On a rehabilitation glove, a loop-faced palm strap has to be held to the back panel at the thumb's side, and peeled off whenever a hand is laid in. The strap is 1.5 mm thick and 20 mm wide there. It runs straight under the palm to a point that serves as datum, then turns up 69° on an inside radius of 14 mm. The panel's upright side stands just outside it, with its lower edge 1 mm above the end of that bend; this piece stays on the panel. A second strap, 15 mm wide, comes round the ball of the thumb and crosses this piece's outer face at a slant, its middle 20 to 30 mm behind the datum, where it needs 150 mm² of hold. The palm strap pulls with up to 8 N and the thumb strap with 10 N. Yearly need: 2,000, for use against sweating skin.

Two straps meet here, one on each face, so I choose hooks inside for the palm strap and loop on the back for the thumb strap. Loop cloth 0.5 mm thick runs the whole length. Inside it, moulded hook tape covers the straight part and soft knit the bend and the rise, each 0.5 mm thick, laid edge to edge and bonded on with hot-melt film. The tab is thus 1 mm thick throughout. It is laser-cut to the palm strap's 20 mm width, and curved over a form.

The straight part reaches 30 mm back under the palm. About 190 mm² of the thumb strap then lies on it, and 10 N over that is 0.05 N/mm². The palm strap gets 600 mm² of hook: 8 N over it is 0.013 N/mm².

The bend is 69° on 15.5 mm, the strap's inside radius plus its thickness, so that the tab lies on the strap without a gap. Beyond it the tab rises 10 mm. About 9 mm of that lies against the panel, enough for a sewn lap.

With hooks over its whole length, the tab would scratch the hand: the palm strap ends 3 mm above the bend, which would leave the upper 7 mm of hooks bare against sweating skin. The glove must also close on bigger hands, up to 265 mm round; there the strap's end slips back into the bend and would bare hooks on it too. So the knit takes the hooks' place on the bend (19.3 mm in the flat) and on the whole rise (10 mm): it is 20 mm wide and 29.3 mm long, and is sewn down in the same lap and across its lower end. Laid over hooks instead, it would have no room, for the tab fills the 1 mm between palm strap and panel. The straight part keeps its 600 mm² of hook.

CAD program (CadQuery, mm):

```python
"""Palm tab. X starts at its free end under the palm, so the brief's datum lies at X = 30. The hooks are on Z = 0, as far as the bend; from there on, that face is soft knit. The tab turns up toward -Z."""

import math
import cadquery as cq

CLOTH = 1
STRAP_T = 1.5
STRAP_WALL = 28
STRAP_RUNS = ((STRAP_WALL, 55, 8), (4.5, 35, 8), (8, 21, 14), (62, 69, 14), (3, 0, 0))
WEB_X = (54, 74)  # behind the palm's crease and ahead of the thumb
PALM_TAB_LAP, PALM_TAB_RISE = 30, 10  # under the palm, and up the side

_, angle, radius = STRAP_RUNS[-2]
angle, radius = math.radians(angle), radius + STRAP_T
width = WEB_X[1] - WEB_X[0]


def on_bend(r, turn):
    """A point in XZ at radius r, turned from the end of the lap."""
    return PALM_TAB_LAP + r * math.sin(turn), -radius + r * math.cos(turn)


rise_x, rise_z = PALM_TAB_RISE * math.cos(angle), -PALM_TAB_RISE * math.sin(angle)

result = (
    cq.Workplane("XZ")
    .lineTo(PALM_TAB_LAP, 0)
    .threePointArc(on_bend(radius, angle / 2), on_bend(radius, angle))
    .line(rise_x, rise_z)
    .line(CLOTH * math.sin(angle), CLOTH * math.cos(angle))
    .lineTo(*on_bend(radius + CLOTH, angle))
    .threePointArc(on_bend(radius + CLOTH, angle / 2), (PALM_TAB_LAP, CLOTH))
    .lineTo(0, CLOTH)
    .close()
    .extrude(-width)
)
```
